A ring is needed between a valve stem's shoulder and the body above it. It takes the thrust when pressure pushes the stem outward, and it guides the stem's lower end.

The stem is 24.5 mm in diameter and its shoulder 32 mm. The body has a 33 mm seat ending in a flat ledge with a 25.5 mm hole. I'll set the shoulder's height to suit your thickness, up to 5 mm. The corner where stem meets shoulder isn't perfectly sharp.

Thrust is 0.9 kN at 19 bar and 1.4 kN in the 29 bar test. A hard pull on the handle also presses the stem sideways against your bore with about 440 N. The stem makes quarter turns, dry or wetted by corrosive cargo, from −25 to 100 °C. Metal must not rub on metal. We build 2,000 valves a year with one ring each.

Turning without grease in corrosive cargo points to PTFE, and the thrust to a 15% glass filling, which slows creep. The ring is turned from tube.

The shoulder overlaps the ledge from 25.5 to 32 mm, 294 mm², so the thrust is about 3 MPa, and under 5 in the test.

The side load sets the thickness. At 3 mm, with a 0.5 mm chamfer, 2.5 mm of bore carries 440 N: 440 / (24.6 · 2.5) = 7 MPa. At 2 mm it would be 12 MPa, more than I want on PTFE.

Bore and rim each have 0.05 mm of play a side, 24.6 and 32.9 mm. That holds the stem well clear of the 25.5 mm hole. The chamfer is on the bore's edge that faces the shoulder, so that the ring lies flat and doesn't ride up on the corner's root.

CAD program (OpenSCAD, mm):

```openscad
// Stem bearing. Takes the stem's thrust and guides its foot. The chamfer clears
// the root of the shoulder. Drawn upside down: in the valve the chamfered face
// points down.

$fn = 96;

SHANK_D = 24.5;
GUIDE_PLAY = 0.05;
BEARING_T = 3;
BEARING_SEAT = 33;
BREAK = 0.5;  // chamfer on the bore's edge

inner = SHANK_D / 2 + GUIDE_PLAY;
outer = BEARING_SEAT / 2 - GUIDE_PLAY;

module stem_bearing() {
    rotate_extrude()
        polygon([
            [inner, 0],
            [outer, 0],
            [outer, BEARING_T],
            [inner + BREAK, BEARING_T],
            [inner, BEARING_T - BREAK]
        ]);
}

stem_bearing();
```
